Two beams tie a drone's hulls together and carry its lifting eyes. Design one that serves at bow and stern; 40 a year, in salt spray.

Datum is the craft's centreline at deck level. Each deck offers M6 threads at 310 and 405 mm from the centreline, on flat metal heads, and the hulls' spacing varies by 3 mm a side. The screws take 18 mm washers. M12 lifting eyes with 30 mm collars stand on top at 200 mm each side, bolted from below; a loose 20 mm distance sleeve can go round each bolt.

In the worst lift one eye alone pulls 1.4 kN up, 0.72 kN along the craft and 0.27 kN toward the centreline, 41 mm above the eye's seat. Welded on later are a latch tab (56 x 9.5 mm) on top at 150 mm to starboard and, at the bow, a 25 mm boss at 170 mm and a bracket from 330 to 404 mm to port, both at mid-height on the face toward midships.

Bending comes from two directions and brackets are welded to two faces, so a square tube suits: 6061-T6, 38.1 mm with a 3.2 mm wall, sawn to 860 mm.

The upward pull bends the beam with 1.4 kN x 110 x 510 / 620 = 127 N m. At the 13 mm eye holes the section modulus is about 3470 mm³, which gives 37 MPa. The pull along the craft adds 14 MPa, and the inward pull, 60 mm above the tube's axis, about 4 MPa. The welds lie close to the eyes, so I count on only about 110 MPa of strength there, twice the stress.

The deck screws go in through 20 mm holes in the top wall, wide enough for their washers, and clamp the bottom wall alone. The tube is not crushed. Slots of 13 x 6.6 mm in that wall take up 3 mm of hull spacing each way.

The eye bolts pass both walls, with the sleeve standing between them. All holes are symmetrical, so one drilled tube serves both ends.

The model, in CadQuery:

```python
"""Cross beam. The beam bolts go in through one wall and clamp the other, so that the tube is not crushed. Slots take up the hulls' spacing.

The origin is on the craft's centreline and the tube's axis, 19.05 above the deck; x runs across the craft and z up."""

import cadquery as cq

M6_CLEAR = 6.6
M12_CLEAR = 13
BACKING_PITCH = 95
BEAM = 38.1
BEAM_WALL = 3.2
BEAM_R = 2
BEAM_HALF = 430
BEAM_BOLT_XS, BEAM_SLOT, BOLT_ACCESS = (310, 310 + BACKING_PITCH), 13, 20
EYE_X = 200
SIDES = (1, -1)

bolt_points = [(s * x, 0) for s in SIDES for x in BEAM_BOLT_XS]
bore = cq.Workplane("XY").box(2 * BEAM_HALF, BEAM - 2 * BEAM_WALL, BEAM - 2 * BEAM_WALL)

beam = (
    cq.Workplane("XY")
    .box(2 * BEAM_HALF, BEAM, BEAM)
    .edges("|X")
    .fillet(BEAM_R)
    .cut(bore)
    .copyWorkplane(cq.Workplane("XY", origin=(0, 0, BEAM / 2)))
    .pushPoints(bolt_points)
    .hole(BOLT_ACCESS, BEAM / 2)
    .pushPoints(bolt_points)
    .slot2D(BEAM_SLOT, M6_CLEAR)
    .cutBlind(-2 * BEAM)
    .pushPoints([(s * EYE_X, 0) for s in SIDES])
    .hole(M12_CLEAR)
)

result = beam
```
